- A man basket's boom is raised by two cylinders. Each starts from a swivelling link at the front wall of the rig, and this part holds one end of the link's upright pin.
- The pin is 50 in diameter, with its axis 300 in front of the wall.
- One such part sits above the link and one below. The link is 90 high, its flat faces reach 45 behind the pin's axis and 110 in front of it, and it needs 0.5 of play at each side.
- The wall is 40 mm steel plate.
- With the boom slewed right over, one cylinder pushes with up to 165 kN, almost level when the boom is level. With the boom at its top, it pushes with about 150 kN at 57° to the floor. About 125 kN then presses down on the lower part alone.
- People are in the basket.
- 240 a year.

The upright share of the push decides this lug. It bends the plate about its flat side, where a plate is weakest. The link tips a little and presses on the eye's far edge, up to 352 from the wall: 125 kN × 352 = 44 kNm.

So the lug is thick, 70, and widens from a round eye of radius 52 to a foot of 220. The foot's section modulus is 220 × 70²/6 = 180,000 mm³, which gives 245 MPa, just over three quarters of S355's yield, which is 325 MPa at this thickness. At 30 thick the same load would give 1,330 MPa.

The taper suits the moment, which grows towards the wall. The wide foot also gives long welds to the 40 mm wall.

The level push is easy by comparison. Half of 165 kN on a bore of 50 × 70 is 24 MPa.

It is cut from plate, then bored to 50, so that the pin sits true, welded and painted. Upper and lower lug are the same piece.

The part in FreeCAD (millimetres):

```python
"""Raise lug."""

import math

import FreeCAD as App
import Part
from FreeCAD import Vector

ANCHOR_LINK = {"pin": 50, "lug_t": 70}  # a cross link: its pin diameter, thickness of its lugs
ROOT_REACH = 170
PILLAR_FOOT = 220
RAISE_BASE = (130, 230, -600)  # the pin's place from the boom's slewing pivot, which stands ROOT_REACH in front of the wall


def lug(radius, reach, foot, t, bore):
    """An eye whose foot lies at x = -reach."""
    angle = math.atan2(foot / 2, reach) - math.acos(-radius / math.hypot(reach, foot / 2))
    x, y = radius * math.cos(angle), radius * math.sin(angle)
    top, bottom = Vector(-reach, foot / 2, 0), Vector(-reach, -foot / 2, 0)
    start, end = Vector(x, y, 0), Vector(x, -y, 0)
    outline = Part.Wire([
        Part.LineSegment(top, bottom).toShape(),
        Part.LineSegment(bottom, start).toShape(),
        Part.Arc(start, Vector(radius, 0, 0), end).toShape(),
        Part.LineSegment(end, top).toShape(),
    ])
    body = Part.Face(outline).extrude(Vector(0, 0, t))
    return body.cut(Part.makeCylinder(bore / 2, t))


result = lug(52, ROOT_REACH + RAISE_BASE[0], PILLAR_FOOT, ANCHOR_LINK["lug_t"], ANCHOR_LINK["pin"])
Part.show(result)
```
